- This part carries a floor robot's right drive wheel, its motor and the open side of its gear train, and swings 26° downward.
- Datum: wheel axis; x forward, y up, z outboard, in mm. The wheel (68 diameter) spans z = -17.5 to -0.5; the side facing this part has a recess 53 across and 3 deep.
- Pivot: 4 mm pin at (60, -7), between housing walls at z = -19.9 and about 14.
- Axle bush: 8 outside, 5 long, at the origin.
- Gear pins, 2 × 12: at (22.8, 0) and (41.1, 3.2). Gear tip radii: 18.6 on the axle, 15.4 and 12.4 on the pins. Gears start at z = 2.6.
- Motor: 27.7 diameter, inboard, at (49, 16); 10 mm boss, two M2.5 holes 16 apart.
- A cover closes the gears from z = 9. Three 2.6 × 8 thread-forming screws hold it, with their heads seated at z = 11.
- Spring: pulls 9 N rearward at (53, 31.5), z = 9.2.
- Upper stop: a ledge at y = 26, x = -6 to 2, z = 0.6 to 2.6.
- Loads: 10 N at the wheel, 0.5 N m peak. Dust and hair. 50,000 a year.

Gear centres, motor and pivot must keep their places relative to each other. One ABS injection moulding therefore serves as both swing arm and gear case, with a 2 mm floor and side walls that taper from 1.9 mm at the floor to 1.6 mm at the rim.

The pivot is a tube 32.4 mm long, from z = -19 to 13.4. The wheel's middle, at z = -9, lies between its ends, so the wheel's load does not overhang the pin. The tube's ends take side thrust on the housing walls. Its bore is cored at 3.5 mm from both ends, because a solid post 8.4 mm thick would sink and hold voids. It is drilled to 4.1 mm after moulding, since a long drafted core would leave it tapered.

Gear pins press into blind seats, each inside a raised ring that keeps the gear off the floor. The bush sits in a boss that extends 3 mm inboard.

The spring hooks on a 3 mm post. A web supports the post up to z = 8.3, so 9 N acts on a lever of only 0.9 mm. One of the three cover-screw ears, at (-2, 23.1), doubles as the upper stop.

The model, in build123d:

```python
"""Right arm."""

from functools import cache
from math import acos, atan2, cos, degrees, dist, radians, sin
from build123d import *

WALL = 2
DRAFT = 0.6
CORNER_R = WALL / 2
PILOT = 2.05
BOSS = 5.6
PINION = (0.5, 12, 0.3)
FIRST_WHEEL, FIRST_PINION = (0.5, 48, -0.3), (0.6, 12, 0.3)
SECOND_WHEEL, SECOND_PINION = (0.6, 50, -0.3), (0.8, 12, 0.3)
AXLE_GEAR = (0.8, 45, -0.3)
GEAR_Z = 2.6
CASE_SPLIT = 9
CASE_DRAFT = 1.5
PIN_D = 2
PIN_Z = 0.9
MOTOR_BOSS = 10
MOTOR_HOLES = 16
WHEEL_W = 17
TRACK = 226
ARM_Y = TRACK / 2 + WHEEL_W / 2 + 0.5
ARM_MOTOR, ARM_PIVOT, ARM_POST = (49, 16), (60, -7), (53, 31.5)  # from the axle: forward, up
ARM_STAY = (40, 21)
ARM_EARS = [(-23.2, 0), (36, -16.8), (-2, 23.1)]
PIVOT_BORE = 4.1
BUSH_D = 8
BUSH_L = 5
HOUSING_Y = (100, 140)
O = (0, 0)


def polar(r, angle, about=(0, 0)):
    return about[0] + r * cos(radians(angle)), about[1] + r * sin(radians(angle))


def bearing_of(a, b):
    return degrees(atan2(b[1] - a[1], b[0] - a[0]))


def rect(x0, x1, y0, y1, r=0):
    with BuildSketch() as sketch:
        with Locations(((x0 + x1) / 2, (y0 + y1) / 2)):
            if r:
                RectangleRounded(abs(x1 - x0), abs(y1 - y0), r)
            else:
                Rectangle(abs(x1 - x0), abs(y1 - y0))
    return sketch.face()


def disc(d, at=(0, 0)):
    with BuildSketch() as sketch:
        with Locations(at):
            Circle(d / 2)
    return sketch.face()


def poly(*points, r=0):
    with BuildSketch() as sketch:
        Polygon(*points, align=None)
        if r:
            fillet(sketch.vertices(), r)
    return sketch.face()


def shape(first, plus=(), within=(), less=(), r=0):
    """One outline from several, with its corners rounded to r."""
    with BuildSketch() as sketch:
        add([first, *plus])
        for limit in within:
            add(limit, mode=Mode.INTERSECT)
        for gap in less:
            add(gap, mode=Mode.SUBTRACT)
        if r:
            fillet(sketch.vertices(), r)
    return sketch.face()


def eased(outline, r, near):
    """The outline with the corners nearest to these points rounded."""
    with BuildSketch() as sketch:
        add(outline)
        fillet([sketch.vertices().sort_by_distance((*p, 0))[0] for p in near], r)
    return sketch.face()


def grown(outline, by):
    face = Face(outline.outer_wire().offset_2d(by))
    return face if face.normal_at().Z > 0 else -face


def hull(*circles):
    """The outline that a band takes round these (centre, radius) circles."""
    def outermost(angle):
        return max(circles, key=lambda c: c[0][0] * cos(radians(angle)) + c[0][1] * sin(radians(angle)) + c[1])

    touched = [outermost(angle + 0.5) for angle in range(360)]
    ring = [c for c, before in zip(touched, touched[-1:] + touched) if c != before]
    pairs = list(zip(ring, ring[1:] + ring[:1]))
    normals = [bearing_of(a[0], b[0]) - degrees(acos((a[1] - b[1]) / dist(a[0], b[0]))) for a, b in pairs]
    with BuildSketch() as sketch:
        with BuildLine():
            for (a, b), come, go in zip(pairs, normals[-1:] + normals, normals):
                ThreePointArc(*(polar(a[1], come + (go - come) % 360 * k / 2, a[0]) for k in range(3)))
                Line(polar(a[1], go, a[0]), polar(b[1], go, b[0]))
        make_face()
    return sketch.face()


def flipped(outline):
    """The same outline, mirrored in the x axis."""
    face = outline.mirror(Plane.XZ)
    return face if face.normal_at().Z > 0 else -face


def both(outline):
    return [outline, flipped(outline)]


def prism(outline, z0, z1, taper=None, on=Plane.XY, r=0, root=0):
    """The outline, drawn at z0, extruded to z1 and narrowing on its way. Faces to 3 mm go without draft. r rounds its end; root blends it into the face it stands on."""
    if taper is None:
        taper = DRAFT if abs(z1 - z0) > 3.01 else 0
    way = (0, 0, 1 if z1 > z0 else -1)
    with BuildPart() as part:
        extrude(outline, amount=abs(z1 - z0), dir=way, clean=False)
    solid = part.solid()
    if taper:
        solid = solid.draft([f for f in solid.faces() if abs(f.normal_at().Z) < 0.5], Plane(O, z_dir=way), taper)
    if r:
        solid = solid.fillet(r, solid.faces().sort_by(Axis(O, way))[-1].edges())
    if root:
        ground = Solid.extrude(Face.make_rect(1000, 1000), -Vector(way))
        standing = solid.fuse(ground)
        foot = [edge for edge in standing.edges().filter_by(Plane.XY).filter_by_position(Axis.Z, -0.01, 0.01) if edge.center().length < 500]
        solid = standing.fillet(root, foot).cut(ground).solid()
    return solid.moved(on.offset(z0).location)


def pad(outlines, z0, z1, taper=None, on=Plane.XY, mode=Mode.ADD, r=0, root=0):
    add([prism(o, z0, z1, taper, on, r, root) for o in (outlines if isinstance(outlines, list) else [outlines])], mode=mode)


def pocket(outlines, z0, z1, taper=None, on=Plane.XY, r=0, root=0):
    pad(outlines, z0, z1, taper, on, Mode.SUBTRACT, r, root)


def holes(points, d, z0, z1, on=Plane.XY):
    pocket([disc(d, p) for p in points], z0, z1, 0, on)


def turned(*profile, arc=360, start=0, blend=()):
    """A body of revolution about z, from (radius, height) points; blend numbers those that are rounded."""
    section = eased(poly(*profile), CORNER_R, [profile[k] for k in blend]) if blend else poly(*profile)
    with BuildPart() as part:
        revolve(Plane.XZ.rotated((0, 0, start)) * section, Axis.Z, arc)
    return part.solid()


def lead_in(d, z, way, at=O, c=0.4):
    """Chamfers the mouth of a bore that starts at z and runs that way."""
    add(Pos(*at) * turned((0, z), (d / 2 + c, z), (d / 2, z + way * c), (0, z + way * c)), mode=Mode.SUBTRACT)


def centres(a, b):
    return a[0] * (a[1] + b[1]) / 2


def tip_r(gear):
    return gear[0] * (gear[1] / 2 + 1 + gear[2])


def third_corner(a, to_a, b, to_b, side):
    span = dist(a, b)
    return polar(to_a, bearing_of(a, b) + side * degrees(acos((to_a**2 + span**2 - to_b**2) / (2 * to_a * span))), a)


ARM_SECOND = (centres(AXLE_GEAR, SECOND_PINION), 0)
ARM_FIRST = third_corner(ARM_SECOND, centres(SECOND_WHEEL, FIRST_PINION), ARM_MOTOR, centres(FIRST_WHEEL, PINION), -1)


def motor_screws(motor_at, gear_at):
    return [polar(MOTOR_HOLES / 2, bearing_of(motor_at, gear_at) + turn, motor_at) for turn in (90, -90)]


def gear_room(gears, motor_at, gear_at):
    return hull(*((at, tip_r(gear) + 0.8) for at, gear in gears), (motor_at, 8.5), *((p, 3.2) for p in motor_screws(motor_at, gear_at)))


def case_outline(room, ears):
    return shape(grown(room, 1.8), plus=[disc(BOSS + 0.2, p) for p in ears])


def gear_case(room, ears, pins):
    """The deep half of a gearbox: wall, screw ears, thrust rings and blind seats for the gear pins."""
    pad(case_outline(room, ears), 0, CASE_SPLIT, CASE_DRAFT)
    pocket(room, CASE_SPLIT, WALL, CASE_DRAFT, r=CORNER_R)
    pad([disc(5, p) for p in pins], WALL, GEAR_Z - 0.1)
    pocket([disc(PILOT + 0.12, p) for p in ears], CASE_SPLIT, WALL, 1)
    holes(pins, PIN_D - 0.03, GEAR_Z, PIN_Z)


def motor_seat(motor_at, gear_at, z0):
    holes([motor_at], MOTOR_BOSS + 0.1, z0, z0 + WALL)
    holes(motor_screws(motor_at, gear_at), 2.8, z0, z0 + WALL)


ARM_PINS = [ARM_SECOND, ARM_FIRST]
PIVOT_ENDS = (HOUSING_Y[0] + 3, 135.4)  # the arm's pivot tube, measured outward from the robot's middle, as ARM_Y and HOUSING_Y are: its ends take the side thrust on the housing's walls


@cache
def arm_room():
    return gear_room([(O, AXLE_GEAR), (ARM_SECOND, SECOND_WHEEL), (ARM_FIRST, FIRST_WHEEL)], ARM_MOTOR, ARM_FIRST)


@cache
def make_right_arm():
    """Gear case and swing arm in one, about the wheel's axle; z points outboard."""
    with BuildPart() as part:
        pad([hull((ARM_PIVOT, 4.6), (ARM_FIRST, 10), (ARM_MOTOR, 7)), hull((ARM_POST, 3), (ARM_MOTOR, 7), (ARM_STAY, 3))], 0, WALL)
        pad([Pos(*ARM_PIVOT) * Rot(0, 0, bearing_of(ARM_PIVOT, ARM_FIRST)) * rib for rib in both(rect(0, 12, 2, 4))], WALL, CASE_SPLIT - 1, CASE_DRAFT)
        pad(hull(*(((ARM_POST[0] + 0.45, y), 1.9) for y in (ARM_POST[1], ARM_MOTOR[1]))), WALL, CASE_SPLIT - 0.7)  # carries the spring's post up to the hook
        pad(hull((ARM_POST, 1), (ARM_STAY, 1)), WALL, 5.4)
        gear_case(arm_room(), ARM_EARS, ARM_PINS)
        motor_seat(ARM_MOTOR, ARM_FIRST, 0)
        pad(disc(12), 0, WALL - BUSH_L)
        pad(disc(8.4, ARM_PIVOT), 0, PIVOT_ENDS[0] - ARM_Y, 1)
        pad(disc(8.4, ARM_PIVOT), WALL, PIVOT_ENDS[1] - ARM_Y, 1)
        pad(disc(3.16, ARM_POST), WALL, 12.5)
        holes([O], BUSH_D - 0.08, -BUSH_L, WALL)
        lead_in(BUSH_D - 0.08, WALL, -1)
        holes([ARM_PIVOT], PIVOT_BORE, -30, 30)
    return part.part


result = make_right_arm()
```
